Please design the sliding element that directs the oil in a four-way, two-position press valve. We need 100,000 a year.

It moves 4 mm in a honed 12 mm bore, 43.6 mm long. From the bore's middle, the pressure chamber is at 0, the work chambers at ±8.5 mm and the tank chambers at ±17 mm. Work chambers are 5 mm wide, the others 4.5 mm. It rests 2 mm to the plus side, feeding the plus work chamber and draining the other; shifting reverses this. All ports must be open briefly at mid-stroke.

At rest, loose 1 mm washers with 6.6 mm holes bear on it at +26.2 and -22.2 mm. The plus washer may stay behind when it shifts, but must not drop off. A 4 mm pin pushes it at +31.7 mm against a 17.7 to 30.5 N spring.

Oil is 32 mm²/s, filtered to 25 microns, 60 L/min at 350 bar, with up to 160 bar at both ends. Leakage must stay under 0.1 L/min.

Sharp edges must time 60 L/min and still seal at 350 bar, so this is 100Cr6, turned, hardened to about 60 HRC and ground.

- **Fit:** 11.992 mm in the 12 mm bore, a 4 micron gap all round.
- **Lands:** 3.6 mm wide at ±8.5 mm. In a 5 mm chamber that leaves 0.7 mm open on each side at mid-stroke. At either end of the stroke one edge is open 2.7 mm and the other laps by 1.3 mm.
- **Grooves:** one of 0.4 mm in the middle of each lap evens out side pressure. The 0.9 mm left leaks π·d·h³·p/(12·µ·L) = 0.017 L/min per edge when centred.
- **Waists:** 7 mm, giving a 75 mm² annulus and 13 m/s. The outer ones end in 45° ramps that turn the jet to tank and offset its force.
- **Ends:** the guides keep at least 0.8 mm in the bore's ends. The 6 mm stems are 5.5 mm long, so a washer left 4 mm behind is still carried.

CAD program (build123d, mm):

```python
"""Spool, drawn along X about its own middle, which at rest lies 2 mm to the plus side of the bore's middle."""

from math import atan, degrees
from build123d import *

BODY_L = 68
END = BODY_L / 2
BORE_D = 12
BORE_X = -1.2
CHAMBER_PITCH = 8.5
EDGE_W = 5
SHANK_L = 8
STROKE = 4
SPOOL_D, SPOOL_X = BORE_D - 0.008, BORE_X + STROKE / 2  # matched to its bore
RETAINER_T = 1
SHOULDER = END - SHANK_L - RETAINER_T - SPOOL_X
LEAD_L, LEAD_H = 0.5, 0.15  # leads the spool into its bore
STEM_D, STEM_L = 6, STROKE + 1.5  # a retainer that stays on its seat is still on the stem
WAIST_D, WAIST_R, LAND_W, GUIDE_FROM = 7, 1, 3.6, 19
RAMP_L = 2.5  # the jet to tank leaves along this ramp, which offsets the flow force
LAND_IN, LAND_OUT = CHAMBER_PITCH - LAND_W / 2, CHAMBER_PITCH + LAND_W / 2
WAISTS = [(-LAND_IN, LAND_IN), (LAND_OUT, GUIDE_FROM), (-GUIDE_FROM, -LAND_OUT)]
LAP = (STROKE + LAND_W - EDGE_W) / 2  # of a shut edge
BALANCE_W, BALANCE_D = 0.4, 11.4  # a groove in the middle of each lap evens out the side pressure
BALANCE_AT = [LAND_IN + LAP / 2, LAND_OUT - LAP / 2]

with BuildPart() as spool:
    with BuildSketch() as half:
        Rectangle(2 * (SHOULDER + STEM_L), STEM_D / 2, align=(Align.CENTER, Align.MIN))
        chamfer(half.vertices().group_by(Axis.Y)[-1], 0.4)
        Rectangle(2 * SHOULDER, SPOOL_D / 2 - LEAD_H, align=(Align.CENTER, Align.MIN))
        with Locations((0, SPOOL_D / 2 - LEAD_H)):
            Trapezoid(2 * SHOULDER, LEAD_H, degrees(atan(LEAD_H / LEAD_L)), align=(Align.CENTER, Align.MIN))
        for a, b in WAISTS:
            with Locations(((a + b) / 2, WAIST_D / 2)):
                RectangleRounded(b - a, SPOOL_D, WAIST_R, align=(Align.CENTER, Align.MIN), mode=Mode.SUBTRACT)
        for side in (-1, 1):
            Polygon(*[(side * GUIDE_FROM, SPOOL_D / 2), (side * (GUIDE_FROM - RAMP_L), WAIST_D / 2), (side * GUIDE_FROM, WAIST_D / 2)][::side], align=None)
        with Locations(*[(side * x, BALANCE_D / 2) for x in BALANCE_AT for side in (-1, 1)]):
            Rectangle(BALANCE_W, 1, align=(Align.CENTER, Align.MIN), mode=Mode.SUBTRACT)
    revolve(axis=Axis.X)

result = spool.part
```
